- Closes the top or underside of a hollow leg on a drone's camera frame and keeps its two sides from racking.
- Two parallel side plates stand 28 mm apart, each 2 mm thick. Screws draw them onto two 28 mm spacers inside the leg, midway between its top and underside and 53 mm to either side of the middle of its length.
- Datum: middle of the leg's length. Each side plate has two slots, centred 40 mm to either side, 2.2 mm wide and 22.3 mm long with round ends.
- The leg is 130 mm long.
- The legs carry only small radios and cameras, under 50 g each.
- Mass counts, since it flies.
- Dew and dust; 200 a year.

With loads this small, the slots and the mass decide the shape. A 2 mm phenolic laminate strip fits the 2.2 mm slots with a little play. It is routed, which suits 200 flat pieces a year without a die.

The body is 28 x 124 mm, so its edges bear on both side plates and keep them parallel. Four tabs, 20 mm long and 2 mm high, end flush with the outer faces. Their roots are relieved by a 1.1 mm radius, so the edge can seat fully against the plate.

Eight slanted slots of 21 x 5 mm take out 8 x 100 = 800 mm², 23% of the strip. Set at 35 degrees and 14 mm apart, they leave diagonal bars 6.5 mm wide. The bars brace the strip against racking, as square windows would not. Nearly 5 mm of edge remains beside them for the tabs.

The part in build123d (millimetres):

```python
"""Leg cover."""

from build123d import *

PLY = 2
RELIEF_R = 1.1
SIDE_GAP = 28
COVER_LENGTH = 124
COVER_TAB = 20
COVER_TABS = 80
COVER_SLOTS = 8
COVER_PITCH = 14
SIDES = (-1, 1)
QUARTERS = [(sx, sy) for sx in SIDES for sy in SIDES]


def tab(at, angle, length, height):
    """A tab on the edge at `at` that points toward `angle`. Its roots are relieved."""
    with Locations(Location(at, angle - 90)):
        Rectangle(length, 2 * height)
        with Locations(*[(s * (length / 2 + RELIEF_R), 0) for s in SIDES]):
            Circle(RELIEF_R, mode=Mode.SUBTRACT)


with BuildPart() as cover:
    with BuildSketch():
        Rectangle(SIDE_GAP, COVER_LENGTH)
        for sx, sy in QUARTERS:
            tab((sx * SIDE_GAP / 2, sy * COVER_TABS / 2), 90 - sx * 90, COVER_TAB, PLY)
        with GridLocations(0, COVER_PITCH, 1, COVER_SLOTS):
            SlotOverall(21, 5, rotation=35, mode=Mode.SUBTRACT)
    extrude(amount=PLY / 2, both=True)

result = cover.part
```
